Counterweight plates hang on a 50 mm sleeve at each side of a glass lifter. The sleeve needs a core that carries it from the boom tube and can be drawn out by hand.

Distances are from the tube's inner side face, outward. The tube is 60 wide, with 25 mm reamed holes in both walls. An 8 mm detent pin crosses it horizontally at 36. The sleeve has a 25 mm bore and runs from 60 to 500. At 457 a sprung plunger, 12 mm across, works vertically through sleeve and core, and a 5 mm pin crosses horizontally there.

Eight plates weigh 163 kg, centred 152 mm outside the tube. With the sleeve they bend the core by 260 N m at the tube's face. Nothing may reach beyond 600. Eighty a year, used outdoors.

The bore of 25 limits the diameter, so strength must come from the steel. At 24.7 mm, 260 N m gives 176 MPa. Quenched and tempered, 42CrMo4 yields at about 750 at this size, a factor of 4.3.

A plain round bar does the job. I saw it to 520, grind it to fit and drill the cross holes. Zinc plating then keeps rust from seizing it in the tube. The first 60 mm are 24.9, to slide in the tube's reamed holes with little play. The rest is 24.7, an easier fit for the long sleeve. The inner end has a 1.5 mm chamfer that finds the holes. The outer end has one of 1 mm, because it stands 20 mm out of the sleeve, where a square sawn edge can cut the hand that draws the bar or slides a plate on.

The detent pin's hole is 9.5 for an 8 mm pin, so the tube's walls carry the weight and the pin only stops the bar from sliding out or turning. At 457 a vertical 12.5 hole lets the plunger move freely, and a 5 mm hole takes the cross pin. Both lie outside the loaded length.

CAD program (OpenSCAD, mm):

```openscad
// Weight shaft. Its z runs outward from the tube's inner side face, and its x points up.

$fn = 96;

UPRIGHT_X = 205;
UPRIGHT_W = 76;
BAR_OUT = UPRIGHT_X + UPRIGHT_W / 2;
BUSH_FLANGE = 1.5;
END_PLAY = 0.5;
LINK_T = 15;
LINK_X = BAR_OUT + END_PLAY + BUSH_FLANGE;
BOOM_X = LINK_X + LINK_T + BUSH_FLANGE + END_PLAY;
BOOM_W = 60;
SHAFT_D = 25;
SHAFT_FIT = 0.1;
SHAFT_END = 782;
SHAFT_PIN_X = 298;
SLEEVE_FIT = 0.3;
CATCH_X = 719;
CATCH_D = 12;
SLEEVE_PIN = 5;

// A hole along x through the shaft.
module across(z, d) {
    translate([0, 0, z])
        rotate([0, 90, 0])
            cylinder(d = d, h = SHAFT_D, center = true);
}

// A hole along y through the shaft.
module in_front(z, d) {
    translate([0, 0, z])
        rotate([90, 0, 0])
            cylinder(d = d, h = SHAFT_D, center = true);
}

SHAFT_L = SHAFT_END - BOOM_X;
SHAFT_LEAD = 1.5;
SHAFT_BREAK = 1;  // chamfer of the outer end, which hands meet

r = (SHAFT_D - SHAFT_FIT) / 2;
tip = (SHAFT_D - SLEEVE_FIT) / 2;

difference() {
    rotate_extrude()
        polygon([
            [0, 0],
            [r - SHAFT_LEAD, 0],
            [r, SHAFT_LEAD],
            [r, BOOM_W],
            [tip, BOOM_W],
            [tip, SHAFT_L - SHAFT_BREAK],
            [tip - SHAFT_BREAK, SHAFT_L],
            [0, SHAFT_L]
        ]);

    in_front(SHAFT_PIN_X - BOOM_X, 9.5);
    across(CATCH_X - BOOM_X, CATCH_D + 0.5);
    in_front(CATCH_X - BOOM_X, SLEEVE_PIN);
}
```
